A floating brush deck trails from two pivots under a robot's floor plate. Please design the piece that carries one pivot; the same piece should serve left and right, 4,000 a year.

Take as datum the pivot axis where it meets the piece's outer face. The floor plate's underside is 27 mm above. It has two M4 nuts straight over the axis, 16.5 and 30.5 mm inboard. The pivot is a shoulder screw, 8 mm across with an M6 thread. Its shoulder seats on the outer face, and a lock nut goes on inboard. The deck's bush flange turns 0.5 mm outside that face. On one side a 42 mm motor swings with the deck, its centre 30 mm behind the pivot and 31 below.

If the deck snags on a door strip, one pivot may take the robot's whole push, 250 N fore and aft. The deck must come off from below.

The pivot hangs 27 mm under a flat plate, so a simple angle is enough: 3 mm S235, laser cut, bent once and zinc plated. It needs no left and right version, because the piece is symmetrical fore and aft and just turns round.

The upright leg is 32 mm wide and lies edge-on to the snag load. At the fold, 250 N × 27 mm over a modulus of 3 × 32²/6 = 512 mm³ gives 13 MPa. The flat foot has the harder job: the same 6,750 N·mm twists it between the fold and the first screw, and 3 × 6,750 / (32 × 3²) gives 70 MPa in shear, about half of the 136 at which S235 yields. The foot runs inboard to both nuts, with 4.5 mm holes for screws put in from below, so the deck drops with its hangers. The pivot hole is 6.2 mm: it passes the M6 thread but stops the 8 mm shoulder, which can then be tightened without pinching the bush. The leg ends 9 mm below the axis, and its lower corners are cut off by 9 mm, which leaves about 10 to the swinging motor.

The part in build123d (millimetres):

```python
"""Deck hanger. About the deck's pivot, on the hanger's outer face. With its screws out, the deck comes down."""

from build123d import *

STEEL = 3
BASE_Z = 120
CLEAR = {3: 3.4, 4: 4.5, 5: 5.5}  # clearance holes
SHOULDER_HOLE = 6.2
ROLLER_Y = -90
ROLLER_D = 60
ROLLER_Z = ROLLER_D / 2
HOOD_HALF = 178
DECK_PIVOT = (-90, 63)
HANGER_WIDE, HANGER_SCREWS = 32, [(x, ROLLER_Y + DECK_PIVOT[0]) for x in (146, 160)]


def rod(d, low, high, at=(0, 0)):
    return Solid.make_cylinder(d / 2, high - low, Plane((*at, low)))


def folded(corners, thick, long):
    """Sheet whose middle runs through corners (x, z), bent at a radius of one thickness, long in y."""
    with BuildPart() as part:
        with BuildSketch(Plane.XZ):
            with BuildLine():
                FilletPolyline(*corners, radius=1.5 * thick)
            trace(line_width=thick)
        extrude(amount=long / 2, both=True)
    return part.part


def holes(spots, d, plane=Plane.XY):
    """Cuts through holes in the part being built."""
    add([plane * rod(d, -700, 700, spot) for spot in spots], mode=Mode.SUBTRACT)


def round_ends(part, x, radius):
    """Rounds the upright corners of a sheet's flanges that end at +-x."""
    fillet([edge for edge in part.edges().filter_by(Axis.Z) if abs(abs(edge.center().X) - x) < 0.01], radius)


HANGER_FACE, HANGER_HIGH = HOOD_HALF - 1.5, BASE_Z - ROLLER_Z - DECK_PIVOT[1]

reach = HANGER_SCREWS[0][0] - HANGER_FACE - 8
with BuildPart() as part:
    add(folded([(-STEEL / 2, -9), (-STEEL / 2, HANGER_HIGH - STEEL / 2), (reach, HANGER_HIGH - STEEL / 2)], STEEL, HANGER_WIDE))
    chamfer(part.edges().filter_by(Axis.X).group_by(Axis.Z)[0], 9)
    round_ends(part, -reach, 3)
    holes([(0, 0)], SHOULDER_HOLE, Plane.YZ)
    holes([(x - HANGER_FACE, y - ROLLER_Y - DECK_PIVOT[0]) for x, y in HANGER_SCREWS], CLEAR[4])

result = part.part
```
